We need a part that hangs a gearmotor under a machined deck, in line with a worm, and keeps the worm's bearings in their bore.

Datum: the worm's axis at the deck's underside; depths go down.
- The lower bearing, Ø22, stands out to depth 2. Only its outer ring, outside Ø19, may be touched. It pushes down with up to 370 N.
- The deck has M4 threads at y ±17.
- An Oldham coupling, Ø12, which takes up 1 mm of offset, turns between depths 4 and 19. Its lower set screw, at depth 17, is tightened from the +x side after assembly.
- Motor: Ø25, 0.3 N m, face at depth 27, centring boss Ø7, M3 threads at y ±8.5.
- Room: 15.5 mm toward −x and 23 mm toward +y.

The bearing bore alone should centre the worm. Inside a closed case; 150 a year.

Bearing, coupling and motor lie on one axis, so the mount is a single block, 28 × 44 × 27 mm, milled in 6061-T6 aluminium.

From above, a Ø24 recess 2 mm deep clears the bearing's rim by 1 mm all round, so the mount can't force the worm off the axis of its bore. The floor of the recess, outside a Ø20 bore, holds the outer ring. After the cuts for the motor's screws about 49 mm² of it remain, so 370 N press with about 7.5 MPa.

The mount's Ø4.5 screw holes let it sit 0.25 mm off the axis, and the edge of a Ø19 bore would then reach 0.25 mm inside the limit on the bearing. That of the Ø20 bore stays 0.25 mm outside it.

The Ø20 bore leaves the coupling 4 mm all round and ends 3 mm above the motor. That floor has a reamed Ø7 hole for the boss and two countersunk holes. Ø8.5 reliefs from the top let screws and key reach them.

A Ø5 hole in the +x side meets the coupling's set screw. Two M4 screws pass through the full height and take 185 N each.

The part in OpenSCAD (millimetres):

```openscad
/*
Motor mount; z = 0 is the motor's face, at depth 27, and z runs up to the deck's underside at 27.

BASE_TOP, the deck's underside, and the heights worked from it count from the bench.
*/

$fn = 96;
eps = 0.01;

SIDES = [-1, 1];
CLEARANCE_M3 = 3.4;
CLEARANCE_M4 = 4.5;
SUNK_HEAD = 6.8;  // countersink for ISO 10642 M3
SHEET = 1.5;
COUPLING_L = 15;
COUPLING_HUB = 4;
COUPLING_SCREWS = [-COUPLING_HUB / 2, COUPLING_HUB / 2 - COUPLING_L];  // on the driven shaft, on the motor's

FOOT_H = 8;
PILLAR_L = 80;
FLOOR = FOOT_H + SHEET;
UNDER_RIM = FLOOR + PILLAR_L;
BASE_TOP = UNDER_RIM + SHEET;
WORM_BEARING = [8, 22, 7];  // two 608 in one bore of the deck: at most 850 N radial and 370 N axial, of 1370 N static
SHOULDER_BORE = 19;
// so much of the lower bearing stands out of the deck; the motor mount clears its rim and bears only on its face
MOUNT_PILOT = 2;
MOUNT_PLAY = 2;
BEARING_FOOT = BASE_TOP - MOUNT_PILOT;
COUPLING_TOP = BEARING_FOOT - 2;
MOUNT_SIZE = [28, 44, 27];
MOUNT_RADIUS = 3;
MOUNT_FLOOR = 3;
MOUNT_SCREWS = 34;
MOUNT_RELIEF = 8.5;
LID_MOTOR_BOSS = 7;
LID_MOTOR_SCREWS = 17;
LID_MOTOR_Z = BASE_TOP - MOUNT_SIZE[2];

COUPLING_ACCESS = 5;
MOUNT_BORE = SHOULDER_BORE + 1;  // its edge stays on the bearing's outer ring when the mount sits 0.25 off the axis
MOUNT_RECESS = WORM_BEARING[1] + MOUNT_PLAY;

// A block with round upright corners, centred on the axis.
module pad(size, radius) {
    linear_extrude(size[2])
        offset(r = radius)
            square([size[0] - 2 * radius, size[1] - 2 * radius], center = true);
}

// A round cutter between two heights.
module disc(d, z0, z1) {
    translate([0, 0, z0])
        cylinder(d = d, h = z1 - z0);
}

module motor_screw_hole() {
    disc(CLEARANCE_M3, -eps, MOUNT_FLOOR + eps);
    // countersink
    translate([0, 0, MOUNT_FLOOR - SUNK_HEAD / 2])
        cylinder(r1 = 0, r2 = SUNK_HEAD / 2 + eps, h = SUNK_HEAD / 2 + eps);
    // the way of the motor's screws
    disc(MOUNT_RELIEF, MOUNT_FLOOR, MOUNT_SIZE[2] + eps);
}

module mount() {
    difference() {
        pad(MOUNT_SIZE, MOUNT_RADIUS);

        disc(MOUNT_BORE, MOUNT_FLOOR, MOUNT_SIZE[2] + eps);
        disc(MOUNT_RECESS, MOUNT_SIZE[2] - MOUNT_PILOT, MOUNT_SIZE[2] + eps);
        disc(LID_MOTOR_BOSS, -eps, MOUNT_FLOOR + eps);

        for (s = SIDES) {
            translate([0, s * MOUNT_SCREWS / 2, 0])
                disc(CLEARANCE_M4, -eps, MOUNT_SIZE[2] + eps);
            translate([0, s * LID_MOTOR_SCREWS / 2, 0])
                motor_screw_hole();
        }

        // the way to the coupling's screw on the motor's shaft
        translate([5, 0, COUPLING_TOP + COUPLING_SCREWS[1] - LID_MOTOR_Z])
            rotate([0, 90, 0])
                cylinder(d = COUPLING_ACCESS, h = MOUNT_SIZE[0] / 2 - 5 + eps);
    }
}

mount();
```
